We need the upright at the middle of a vanity's back, where two back panels and a partition come together.

1. It stands between two rails, 298 mm apart. The lower one is 50 mm wide, and the upper one reaches 6 mm further toward the wall. Each rail has two 10 mm bores, 21 mm deep for 40 mm dowels, 11 mm either side of the upright's axis and 13 mm toward the wall.
2. A back panel arrives from each side. Its tongue is 10 mm thick, centred 14 mm toward the wall from the axis. The panels' facing edges are 41 mm apart.
3. The partition arrives from the front. Its 10 mm tongue is centred 1 mm to the right, seen from the front, and ends 20.5 mm from the axis.
4. All three panels run the full height and are there to stiffen the frame.
5. Up to 1,000 N comes down from the top rail.
6. Damp air; 300 a year.

Three panels have to lock into one piece without meeting its dowels. A 50 mm square of mahogany, 298 mm long with upright grain, fills the width of the lower rail and gives each panel its own face.

Three grooves, 10.2 mm wide and 5 mm deep, run the full length, so each is one straight pass of the router. The tongues enter by 4.5 mm, which leaves 0.5 mm at the bottom for glue. The 0.2 mm across the groove lets a panel slide in with glue on it.

Each end has two 10 mm bores, 21 mm deep. The side grooves come nearest to them and leave 4 mm of wood between. With the grooves and bores taken off, about 2,190 mm² remain, so 1,000 N gives 0.5 MPa.

CAD program (CadQuery, mm):

```python
"""Rear stile, drawn at its height over the floor. The wall is toward -y, so right, seen from the front, is -x."""

import cadquery as cq

HEIGHT = 838  # over the posts
POST = 50
EASE = 1.5
RAIL_H = 41
BAY_H = 298
BAY_Z = HEIGHT - RAIL_H - BAY_H
PLAY, GROOVE = 0.2, 5  # play across a groove
DOWEL_D, DOWEL_L, GLUE_ROOM = 10, 40, 1
UPRIGHT_DOWELS = [(-11, -13), (11, -13)]
PANEL_T, PANEL_SET = 12, 6
PANEL_TONGUE = 10
PANEL_Y, PARTITION_Y = PANEL_SET + (PANEL_TONGUE - POST) / 2, (PANEL_TONGUE - PANEL_T) / 2  # the tongue, from the middle of a post or rail


def upright(foot, length):
    return (
        cq.Workplane("XY", origin=(0, 0, foot))
        .rect(POST, POST)
        .extrude(length)
        .edges("|Z")
        .fillet(EASE)
    )


def dowel_holes(z):
    return (
        cq.Workplane("XY", origin=(0, 0, z))
        .pushPoints(UPRIGHT_DOWELS)
        .circle(DOWEL_D / 2)
        .extrude(DOWEL_L / 2 + GLUE_ROOM, both=True)
    )


panel_grooves = (
    cq.Workplane("XY", origin=(0, 0, BAY_Z))
    .pushPoints([(-POST / 2, PANEL_Y), (POST / 2, PANEL_Y)])
    .rect(2 * GROOVE, PANEL_TONGUE + PLAY)
    .extrude(BAY_H)
)
partition_groove = (
    cq.Workplane("XY", origin=(0, 0, BAY_Z))
    .center(PARTITION_Y, POST / 2)
    .rect(PANEL_TONGUE + PLAY, 2 * GROOVE)
    .extrude(BAY_H)
)

result = (
    upright(BAY_Z, BAY_H)
    .cut(partition_groove)
    .cut(panel_grooves)
    .cut(dowel_holes(BAY_Z))
    .cut(dowel_holes(BAY_Z + BAY_H))
)
```
